- Outer support for the two blade posts of a folding propeller; the hub supports their other ends.
- The posts stand 42 mm apart. Each ends in a Ø5.96 spigot, 1.9 mm long above a shoulder, the last 0.3 mm of it chamfered, with an M4 thread inside for a button-head screw of 7.6 mm head.
- The blade roots between hub and plate are round, Ø20, and turn on the posts.
- At 4,833 rpm each blade pulls outward with about 1.7 kN. A little over half of that, some 0.9 kN, reaches this part at each post.
- It spins in spray and must not upset the balance.
- Four per aircraft, so 400 a year.

The two posts pull in opposite directions, so this is a flat tie and can be cut from sheet. I use 2 mm 6061, laser cut to a round-ended shape of 62 × 20 mm. It covers the blade roots exactly and is symmetrical for balance.

The Ø6 holes are drilled and reamed in a jig, since their spacing sets both posts upright. Across a hole, 14 × 2 mm remain: 900 N/28 mm² = 32 MPa. The spigot bears on the hole over the 1.6 mm below its chamfer, with 900/(6 × 1.6) = 94 MPa. Both are low for this alloy.

The thickness also suits the spigot. At 2 mm the plate stands 0.1 mm proud of it, so the screw clamps the plate on the shoulder and not just the post.

The part in build123d (millimetres):

```python
"""Hub plate."""

from build123d import *

PIVOT_R = 21
HUB_PLATE_T = 2
HUB_END_R = 10
POST_SPIGOT_D = 6
BELOW = (Align.CENTER, Align.CENTER, Align.MAX)


def stadium(length, width, place=Location(), turn=0):
    with BuildSketch(Plane(place)) as sketch:
        SlotOverall(length, width, rotation=turn)
    return sketch.sketch


def drill(places, d, depth, lead_in=0):
    """Holes that go down each place's z."""
    with Locations(*places):
        Cylinder(d / 2, depth, align=BELOW, mode=Mode.SUBTRACT)
        if lead_in:
            Cone(d / 2, d / 2 + lead_in, lead_in, align=BELOW, mode=Mode.SUBTRACT)


def on_level(points, z, turn=Location()):
    return [Pos(x, y, z) * turn for x, y in points]


PIVOTS = [(PIVOT_R, 0), (-PIVOT_R, 0)]

with BuildPart() as part:
    extrude(stadium(2 * (PIVOT_R + HUB_END_R), 2 * HUB_END_R), amount=HUB_PLATE_T)
    drill(on_level(PIVOTS, HUB_PLATE_T), POST_SPIGOT_D, HUB_PLATE_T)

result = part.part
```
